Each of these contacts takes 25 A from a flat busbar, 3 mm thick, and must survive a fault of 50,000 A²s. It is pushed onto the bar's edge and pulled off again, and should grip with 10 to 20 N from each side. Taking the flat floor of its plastic housing as datum, the bar's edge is 13 mm behind it and the contact may reach 19 mm. The pocket round it is 6 mm wide and 11 mm high, and the nose further back 5.8 mm by 7.9 mm. Seen from the front, the floor is at least 1.6 mm wide to the left of the pocket and 4.8 mm to its right, where there is room for a 4 mm² copper lead to be welded on, running upwards. A post presses on the middle of the contact from the front. The yearly need is 32,000.

Gripping and conducting in one piece calls for phosphor bronze, silver-plated for its contact with the bar. At 32,000 a year it is stamped from 1 mm strip and formed on slides, with 2 mm bend radii across the grain.

Two jaws, 5 wide, rise from a flat base and lean in at 14° to a gap of 1.4. The bar spreads each by 0.8. Jaw and base flex together and give about 14 N, with 14 x 16.8 / 0.83 = 280 MPa at the root. The tips flare at 35° to lead the bar in, and the pinch lies about 3 past the bar's edge.

An ear and a tail lie flat on the floor, so the housing can pull the clip off. The tail, 3.9 wide, stands 1 away from the spring, which keeps the weld's heat out of the jaws. The fault warms it by about 116 K.

The part in CadQuery (millimetres):

```python
"""Contact clip. Drawn free, 1.4 open: a 3 mm bar spreads each jaw 0.8, for about 14 N

y = 0 is the middle of the base's thickness, so the housing's floor is at y = 0.5. The jaws point to +Y, the tail up to +Z.
"""

from math import cos, isclose, radians, sin
import cadquery as cq

CLIP_T, CLIP_R, CLIP_W, EAR_X, EAR_H = 1, 2, 5, -4.2, 4
TAIL_X, TAIL_L, TIP_CUT = (3.5, 7.4), 10, 1
CLIP_BASE, JAW_L, JAW_ANGLE, FLARE_L, FLARE_ANGLE = 10.6, 17.8, 14, 2.2, 35


def strip(points, radius, thickness, width):
    """A bent strip, from its middle line in YZ and inside radius."""
    points = [cq.Vector(y, z) for y, z in points]
    runs = [(end - start).normalized() for start, end in zip(points, points[1:])]
    left, right, bends = [], [], []
    for point, before, after in zip(points, runs[:1] + runs, runs + runs[-1:]):
        along = before + after
        offset = cq.Vector(0, 0, 1).cross(along) * (thickness / along.dot(along))
        left.append(point + offset)
        right.append(point - offset)
        # The inside of a bend is the side it turns towards
        if offset.dot(after - before) > 0:
            bends.append((left[-1], right[-1]))
        else:
            bends.append((right[-1], left[-1]))

    outline = [(p.x, p.y) for p in left + right[::-1]]
    body = cq.Workplane("YZ").polyline(outline).close().extrude(width / 2, both=True)
    for inside, outside in bends[1:-1]:
        for corner, r in ((inside, radius), (outside, radius + thickness)):
            nearest = cq.selectors.NearestToPointSelector((0, corner.x, corner.y))
            body = body.edges("|X").edges(nearest).fillet(r)
    return body


def clip_line():
    """The middle line of one jaw, from the base to the flared tip."""
    pinch = (JAW_L * cos(radians(JAW_ANGLE)), CLIP_BASE / 2 - JAW_L * sin(radians(JAW_ANGLE)))
    tip = (pinch[0] + FLARE_L * cos(radians(FLARE_ANGLE)), pinch[1] + FLARE_L * sin(radians(FLARE_ANGLE)))
    return [(0, CLIP_BASE / 2), pinch, tip]


clip = strip([(y, -z) for y, z in reversed(clip_line())] + clip_line(), CLIP_R, CLIP_T, CLIP_W)
clip = clip.edges().filter(lambda edge: isclose(edge.Length(), CLIP_T, abs_tol=0.01)).chamfer(TIP_CUT)

# An ear and a tail lie on the housing's floor; the lead is welded on the tail, clear of the spring
ear_and_tail = (
    cq.Workplane("XZ")
    .polyline([(EAR_X, -EAR_H / 2), (TAIL_X[1], -EAR_H / 2), (TAIL_X[1], TAIL_L), (TAIL_X[0], TAIL_L),
               (TAIL_X[0], EAR_H / 2), (EAR_X, EAR_H / 2)])
    .close()
    .extrude(CLIP_T / 2, both=True)
)

result = clip.union(ear_and_tail)
```
